Under each corner of a 5 g video board, something has to hold it up on a post and keep it from rattling. Taking the seat at the post's foot as zero, a soft bush fills the first 4.0 mm when free and the board's underside is clamped at 6.4 mm; the post is 2.9 mm thick there, the board's hole is 3.0 mm, its rounded corner ends 2.35 mm beyond the post's axis, and a shield can under the board comes within 3.9 mm of that axis on the inner side. Each takes about 0.6 N in a crash of fifty times gravity, and with four to an aircraft the need is 80,000 a year.

The space left above the bush is 2.4 mm. I make the spacer 2.8 mm tall in silicone, so that clamping the board squeezes spacer and bush by 0.4 mm together. That takes up the tolerances of the stack and keeps a light load on the board at all times. A hard sleeve would leave all of that squeeze to the bush.

The outside is 4.8 mm, which ends almost level with the board's corner and stays 1.5 mm clear of the shield can. The bore is 3.0 mm, an easy fit on the post, with a 0.3 mm chamfer at both ends, so it goes on either way up.

It is a plain ring without undercuts. The mould parts at the upper face, and each half forms its own end of the bore.

The model, in OpenSCAD:

```openscad
// Board spacer. z = 0 is its lower end, which rests on the free bush 4.0 mm above the seat at the post's foot.

$fn = 96;

POST_D = 3;
SPACER_D = 4.8;
SPACER_H = 2.4;
SPACER_SQUEEZE = 0.4;  // clamping the board squeezes spacer and bush by so much together
CHAMFER = 0.3;         // at both ends of the bore

module spacer() {
    h = SPACER_H + SPACER_SQUEEZE;
    rotate_extrude()
        polygon([
            [POST_D / 2 + CHAMFER, 0],
            [SPACER_D / 2, 0],
            [SPACER_D / 2, h],
            [POST_D / 2 + CHAMFER, h],
            [POST_D / 2, h - CHAMFER],
            [POST_D / 2, CHAMFER]
        ]);
}

spacer();
```
